At each rear corner of a drone's cage, a pair of uprights carries one of the craft's four arms. This node joins the pair to the ring below it. Datum: the point where the two ring rods' axes meet; X outward, Y along the cage's side, Z up.

- Every rod is 2 mm in diameter.
- Two level ring rods leave at 67.5° to either side of −X. They are pushed in from their far ends.
- One rod runs inward and down, 52° below level.
- Two uprights rise parallel to Z, at X = 0 and Y = ±11 mm.
- The ring and slanting rods end 4 mm from the datum; the uprights end 4 mm above it.
- The whole craft, 15 N, may hang on this pair of uprights.
- The cage meets damp, soot and pipe walls.
- Make 200 a year.

The uprights stand 22 mm apart, so a ball in the middle would not reach them. A flat plate does: 29 mm wide, 16 mm high and 6.4 mm thick. It is widest at the uprights and narrows to a point toward the slanting rod. Beyond each upright's bore, 2.3 mm of nylon remains.

The piece is printed in PA12 powder, which forms the plate and five sleeves together. The bores are 2.3 mm, to leave a film of adhesive round the rods. All are blind, since the ring rods arrive from their far ends and need no way through.

The ring and slanting sleeves reach 14 mm from the datum and hold 10 mm of rod. The upright sleeves reach 11 mm and hold 7 mm. With 7.5 N in each upright, its 44 mm² bond sees 0.17 MPa.

CAD program (FreeCAD, mm):

```python
"""Lower corner."""

import math
import FreeCAD as App
import Part
from FreeCAD import Vector

ORIGIN = Vector(0, 0, 0)
AHEAD = Vector(0, 1, 0)
UP = Vector(0, 0, 1)
LEAD_IN = 0.4
BOND = 0.3  # play across a bonded seat in a sintered piece
BASE_R, BASE_Z = 130, 4.5
RING_R = 192
LOWER_Z = 84
TWIN = 11  # twin rods stand this far to each side of a corner
ROD_D = 2
ROD_STOP = 4  # rods end this far from a node's centre
SOCKET_L = 14
SLEEVE_WALL = 1.8
SHIELD_W, SHIELD_T = 29, 6.4


def way(start, end):
    return (end - start).normalize()


def turned(profile, at, toward):
    """A profile of (radius, height) points, revolved about a line."""
    points = [Vector(r, 0, h) for r, h in profile]
    section = Part.Face(Part.makePolygon(points + points[:1]))
    solid = section.revolve(ORIGIN, UP, 360)
    solid.Placement = App.Placement(at, App.Rotation(UP, toward))
    return solid


def seat(mouth, inward, d, depth, lead=LEAD_IN):
    """A blind bore with a lead-in."""
    return turned([(0, -0.01), (d / 2 + lead, -0.01), (d / 2, lead), (d / 2, depth), (0, depth)], mouth, inward)


def polar(radius, bearing, z):
    return Vector(radius * math.sin(math.radians(bearing)), radius * math.cos(math.radians(bearing)), z)


def base(bearing):
    return polar(BASE_R, bearing, BASE_Z)


def lower(bearing):
    return polar(RING_R, bearing, LOWER_Z)


def sleeve(at, toward, d=ROD_D, length=SOCKET_L):
    r = d / 2 + SLEEVE_WALL
    return turned([(0, 2), (r, 2), (r, length - 0.6), (r - 0.6, length), (0, length)], at, toward)


def sockets(at, ways, d=ROD_D, length=SOCKET_L):
    """Rod seats."""
    return [seat(at + toward * length, toward * -1, d + BOND, length + 0.5 - ROD_STOP) for toward in ways]


def shield(bearing, rise):
    """The plate of a ring node: wide at its twin sockets, and pointed toward its slanting rod."""
    outward = polar(1, bearing, 0)
    across = UP.cross(outward)
    back = outward * (-SHIELD_T / 2)
    half = SHIELD_W / 2
    points = [
        back + across * (x * rise) + UP * (y * rise)
        for x, y in ((0, -8), (half, -2), (half, 8), (-half, 8), (-half, -2))
    ]
    plate = Part.Face(Part.makePolygon(points + points[:1])).extrude(outward * SHIELD_T)
    corners = [e for e in plate.Edges if abs(e.Length - SHIELD_T) < 1e-6]
    return plate.makeFillet(2, corners)


point = lower
slant_end = base(90)
rise = 1
uprights = [TWIN, -TWIN]

ring = [way(point(90), point(b)) for b in (45, 135)]
slant = way(point(90), slant_end)

sleeves = [sleeve(ORIGIN, toward) for toward in (*ring, slant)]
bores = []
for aside in uprights:
    sleeves.append(sleeve(AHEAD * aside, UP * rise, length=SOCKET_L - 3))
    bores += sockets(AHEAD * aside, [UP * rise], length=SOCKET_L - 3)
bores += sockets(ORIGIN, [slant])
bores += sockets(ORIGIN, ring)

part = shield(90, rise).multiFuse(sleeves).removeSplitter()
for bore in bores:
    part = part.cut(bore)

result = part.removeSplitter()
Part.show(result)
```
